Between the elbow and the forearm of a small teaching arm sits one link. Take the elbow axis as datum, with the forearm hanging down.
- Elbow servo, 20 mm wide and 23 mm thick, its near end 9.5 mm from the axis; the link swings about 170° round that end. Horn face 14.5 mm in front, idler face 14.5 mm behind, both 16 mm across with four M2 screws on a 12 mm circle. Leads behind reach 15.5 mm. Under this servo its holder has a 12 mm wide tongue, reaching 18.75 mm out from the axis, 24.5 to 29 mm below it; the folded link's swing ends 4° before the two stand parallel, still clear of it, and about 1° further on the link stops against it.
- Forearm servo, 20 × 34 × 23 mm, hangs output down: back 51.7 mm below the datum, output axis 41.25 mm out, long end inward. Four M2 screws enter its back on a 16 × 30 mm rectangle. So do two plugs, 9.5 mm long and 3.8 mm wide, 8 mm inboard of the output axis and 7.7 mm to each side; their leads are tied to this link.
- The forearm's 30 mm foot turns below, its rim 76.5 mm under the datum.
- Spring in front, of 10 mm bore when slack and 9.2 mm when wound; its 1 mm leg runs 13.5 mm down, 5.1 mm out from the axis and 20.5 mm in front.
- 1 N·m at the elbow; straight drivers; 100 a year.

The swing round the servo's end sets the fork's depth. The case's corner passes at √(10² + 9.5²) = 13.8 mm, so the bridge starts at 15 mm. Both cheeks are 20 mm high. If the 3.6 mm front one takes the full 1 N·m, that is 1000/(3.6 × 20²/6), about 4 MPa.

From the bridge a 10 mm web drops to a 3 mm flange that the forearm servo hangs from. The screws lie 8 mm to each side, so a driver passes beside the web: through two 5 mm holes inboard, and down two open flutes at the outer end. A 5 mm fin deepens the web by 5.5 mm at its outer edge, runs on down the servo's outer side to back the case, 0.2 mm off it, and stops 0.4 mm above the forearm's rim.

The piece is PLA, printed on its flat top with the servo's face uppermost; flange, boss and lug stand on supports. The spring sits on an 8 mm headed boss, and its leg lies in a slotted lug.

The model, in CadQuery:

```python
"""Elbow fork."""

import math
import cadquery as cq

ELBOW_OFFSET = 41.25  # J3 to J4, and J4 to J5
POSE = {"J1": 0, "J2": 12, "J3": 3, "J4": -164, "J5": 2, "J6": 176, "J7": 1, "trigger": 0}
SERVO_W = 20
SERVO_L = 34
SERVO_D = 23
SERVO_NOSE = 9.5  # output axis to the near end
SERVO_MID = SERVO_L / 2 - SERVO_NOSE  # output axis to the middle of the case
CASE_PITCH = (16, 30)
CASE_HOLES = [(i * CASE_PITCH[0] / 2, j * CASE_PITCH[1] / 2 - SERVO_MID) for j in (-1, 1) for i in (-1, 1)]
HORN_D = 16
HORN_T = 3
HORN_PCD = 12
HORN_FACE = SERVO_D / 2 + HORN_T
HORN_HEIGHT = SERVO_D + HORN_T
EH_PITCH = 2.5
EH_L = 4 * EH_PITCH
SOCKET_Y = 8
PLUG_ROOM = EH_L + 1
KEY_D = 5
CLOSE_D = 2.1  # drilled, where the screws clock a link on its horn or a servo on its flange
PILOT_GAP, RIM_H, RIM_T = 0.1, 1.2, 1.3  # a side, at every pilot; rim round a horn
FENCE_T, FENCE_H, FENCE_L = 2, 1.6, 7  # stops that locate a servo on a flange
HORN_PLATE = 3.6  # under the heads of the horn screws, whose ends then stay 0.6 off the case behind the 3 mm horn
FLANGE_T, FLANGE_R = 3, 2  # under the heads of the case screws
SEAT_GAP = 0.2
LEAD_IN, EDGE_R = 0.5, 1
CHEEK = HORN_FACE + HORN_PLATE  # outer face of a fork's front cheek
FORK_GAP = 0.3  # a fork is that much wider than horn, servo and idler; the idler floats on its stub, and its screws draw it out
IDLER_FACE = HORN_FACE + FORK_GAP
REAR_IN, REAR = 16.3, 19.3  # faces of the rear cheek, which stands off on a hub and passes 0.85 over the leads
HEAD_BORE = 4.2  # for the head of an M2 screw
WEB_T = 10
MARK_D, MARK_DEPTH = 1.5, 2  # small blind holes
FORK_R, FORK_X, FORK_CORNER = 10, (15, 51.5), 4
FORK_LUG, FORK_LUG_END = [(8.2, -1), (11, -1), (11, -14.5), (2, -14.5), (2, -7.5), (7, -7.5), (8.2, -4)], 29.5
FORK_MARKS = ((16, -7.5), (30, -7.5))
HANGER_Z = -51.7  # back of the J5 servo
WEB_X, FIN_X, FIN_T, FIN_GAP = 17.3, 57, 5, 0.4
FOREARM_Z = HANGER_Z - HORN_HEIGHT
BOSS_D, BOSS_END, BOSS_HEAD_D, BOSS_HEAD_T = 8, 30.2, 9.6, 1
COIL_START, LEG_PLAY = 20.5, 0.4
ELBOW_SPRING = dict(d=1, r=5.1, start=180, wind=7 * 360 + 164, moving=13.5)
TIE_T = 1
LOOP_TIE_D = 6
TIE_WAY, TIE_SUNK = (3.2, 1.6), 1  # ring channel of an anchor: wide, high; its centre under the face
FIN_TIE = (46, -12.5)


def block(x, y, z):
    """A box between two values on each axis."""
    return (
        cq.Workplane("XY")
        .box(x[1] - x[0], y[1] - y[0], z[1] - z[0], centered=False)
        .translate((x[0], y[0], z[0]))
    )


def side(y):
    """The plane across a link at y; its sketch has x and z, and it faces -y."""
    return cq.Workplane("XZ", origin=(0, y, 0))


def fork_seats():
    """Inside a fork: a half rim that the XL330 horn slides home in, and a hub for the idler."""
    bore = HORN_D / 2 + PILOT_GAP
    outer = bore + RIM_T
    x, z = bore * math.sin(0.4 / bore), bore * math.cos(0.4 / bore)
    rim = (
        side(-HORN_FACE)
        .moveTo(0, -outer)
        .threePointArc((outer, 0), (0, outer))
        .lineTo(0, bore + 0.4)
        .lineTo(x, z)
        .threePointArc((bore, 0), (x, -z))
        .lineTo(0, -bore - 0.4)
        .close()
        .extrude(-RIM_H)
    )
    hub = (
        side(REAR_IN)
        .circle(HORN_D / 2)
        .extrude(REAR_IN - IDLER_FACE)
        .faces("<Y")
        .edges()
        .chamfer(LEAD_IN)
    )
    return rim, hub


def fork_holes():
    """For the screws of horn and idler; the idler's heads are sunk."""
    holes = side(REAR).polarArray(HORN_PCD / 2, 0, 360, 4).circle(CLOSE_D / 2).extrude(REAR + CHEEK)
    heads = (
        side(REAR)
        .polarArray(HORN_PCD / 2, 0, 360, 4)
        .circle(HEAD_BORE / 2)
        .extrude(REAR - IDLER_FACE - HORN_PLATE)
    )
    return holes.union(heads)


def servo_flange(servo, width=SERVO_W + 1):
    """The plate on the back of an XL330 case, with four screw holes, a notch for each plug, and three stops round the corner that the case is set in."""
    back = -SERVO_D / 2
    top = back + FENCE_H
    stop = (
        cq.Workplane("XZ")
        .polyline([
            (-1, back), (PILOT_GAP, back), (PILOT_GAP, top - LEAD_IN), (PILOT_GAP + LEAD_IN, top),
            (FENCE_T, top), (FENCE_T, back - FLANGE_T), (-1, back - FLANGE_T),
        ])
        .close()
        .extrude(FENCE_L / 2, both=True)
    )
    openings = (
        cq.Workplane("XY", origin=(0, 0, back))
        .pushPoints([(s * (WEB_T / 2 + 5), -SOCKET_Y) for s in (-1, 1)])
        .rect(10, PLUG_ROOM)
        .pushPoints(CASE_HOLES)
        .circle(CLOSE_D / 2)
        .extrude(-FLANGE_T)
    )
    flange = (
        cq.Workplane("XY", origin=(0, -SERVO_MID, back))
        .rect(width, SERVO_L + 1)
        .extrude(-FLANGE_T)
        .edges("|Z")
        .fillet(FLANGE_R)
        .cut(openings)
    )
    for s in (-1, 1):
        flange = flange.union(stop.translate((SERVO_W / 2, s * (PLUG_ROOM + FENCE_L) / 2 - SOCKET_Y, 0)))
    flange = flange.union(
        stop.rotate((0, 0, 0), (0, 0, 1), -90).translate((0, -SERVO_L / 2 - SERVO_MID, 0))
    )
    return cq.Workplane(obj=flange.val().moved(cq.Location(servo)))


def spring_boss():
    """The arbor of a torsion spring, on the front cheek. The slack coil slips over its head, whose four flats let the horn screws by."""
    flats = side(-CHEEK).rect(BOSS_D + 0.2, BOSS_D + 0.2).extrude(BOSS_END)
    head = (
        side(BOSS_HEAD_T - BOSS_END)
        .circle(BOSS_HEAD_D / 2)
        .extrude(BOSS_HEAD_T)
        .faces("<Y")
        .edges()
        .chamfer(0.4)
        .intersect(flats)
    )
    return head.union(side(-CHEEK).circle(BOSS_D / 2).extrude(BOSS_END - BOSS_HEAD_T - CHEEK))


def spring_lug(points, end, spring, turned, leg_y):
    """A lug on the front cheek of a link that stands turned so far, slotted from its end, with a lead-in, for the spring's moving leg at leg_y."""
    wide = spring["d"] + LEG_PLAY
    half = [(wide / 2, leg_y - wide / 2), (wide / 2, end - LEAD_IN), (wide / 2 + LEAD_IN, end)]
    slot = (
        cq.Workplane(cq.Plane((spring["r"] - LEG_PLAY / 2, 0, 0), (1, 0, 0), (0, 0, -1)))
        .polyline(half + [(-x, y) for x, y in reversed(half)])
        .close()
        .extrude(spring["moving"] + 1.5)
        .rotate((0, 0, 0), (0, -1, 0), spring["start"] - spring["wind"] + turned)
    )
    return (
        side(1 - CHEEK)
        .polyline(points)
        .close()
        .extrude(end - CHEEK + 1)
        .edges("|Y")
        .fillet(0.7)
        .faces("<Y")
        .edges()
        .chamfer(0.4)
        .cut(slot)
    )


x0, x1 = FORK_X
screws = [(ELBOW_OFFSET + y, x) for x, y in CASE_HOLES]

fork = (
    side(REAR)
    .moveTo(0, FORK_R)
    .threePointArc((-FORK_R, 0), (0, -FORK_R))
    .lineTo(x1, -FORK_R)
    .lineTo(x1, FORK_R)
    .close()
    .extrude(REAR + CHEEK)
    .edges("|Z and >X")
    .fillet(FORK_CORNER)
    .edges("not (|Y or |Z)")
    .chamfer(0.7)
)

# Fork round horn and idler, with a lead-in
fork = (
    fork.cut(block((-FORK_R - 1, x0), (-HORN_FACE, REAR_IN), (-FORK_R - 1, FORK_R + 1)))
    .edges(cq.selectors.BoxSelector(
        (-FORK_R - 1, -HORN_FACE - 0.1, -FORK_R - 1), (x0 - 0.1, REAR_IN + 0.1, FORK_R + 1)
    ))
    .chamfer(LEAD_IN)
)
for seat in fork_seats():
    fork = fork.union(seat)

# Web and flange that the J5 servo hangs from
web = (
    block((WEB_X, x1), (-WEB_T / 2, WEB_T / 2), (HANGER_Z + FLANGE_T, -FORK_R))
    .edges("|Z")
    .fillet(EDGE_R)
)
# The ring that leads a cable tie under the face of the web
tie_channel = (
    cq.Workplane("XY", origin=(ELBOW_OFFSET - SOCKET_Y, WEB_T / 2 - TIE_SUNK, -40))
    .circle(LOOP_TIE_D / 2 + TIE_WAY[1])
    .circle(LOOP_TIE_D / 2)
    .extrude(TIE_WAY[0] / 2, both=True)
)
servo = cq.Plane((ELBOW_OFFSET, 0, HANGER_Z - SERVO_D / 2), (0, 1, 0), (0, 0, -1))
fork = fork.union(web).cut(tie_channel).union(servo_flange(servo))

# Fin that backs the servo; its end clears the rim of the forearm's foot
fin = (
    block(
        (ELBOW_OFFSET + SERVO_NOSE + SEAT_GAP, FIN_X),
        (-FIN_T / 2, FIN_T / 2),
        (FOREARM_Z + RIM_H + FIN_GAP, FORK_R),
    )
    .edges("|Z and >X")
    .fillet(1.5)
)
fork = fork.union(fin)

# Ways for the driver to the four case screws; the outer two are open flutes
fork = (
    fork.copyWorkplane(cq.Workplane("XY", origin=(0, 0, FORK_R)))
    .pushPoints(screws[:2])
    .cskHole(KEY_D, KEY_D + 2 * LEAD_IN, 90, depth=2 * FORK_R)
)
flutes = (
    cq.Workplane("XY")
    .pushPoints([(x + 3, y) for x, y in screws[2:]])
    .slot2D(6 + KEY_D + 0.6, KEY_D + 0.6)
    .extrude(FORK_R, both=True)
)
fork = fork.cut(flutes)

# Boss of the elbow spring, and the slotted lug that holds its moving leg
fork = (
    fork.union(spring_boss())
    .union(spring_lug(FORK_LUG, FORK_LUG_END, ELBOW_SPRING, -180 - POSE["J4"], COIL_START))
    .cut(fork_holes())
    .cut(side(-CHEEK).pushPoints(FORK_MARKS).circle(MARK_D / 2).extrude(-MARK_DEPTH))
)

# Slot for a cable tie
fork = fork.cut(
    block((FIN_TIE[0] - TIE_T - 1, FIN_TIE[0]), (-WEB_T, WEB_T), (FIN_TIE[1] - 1.6, FIN_TIE[1] + 1.6))
)

result = fork
```
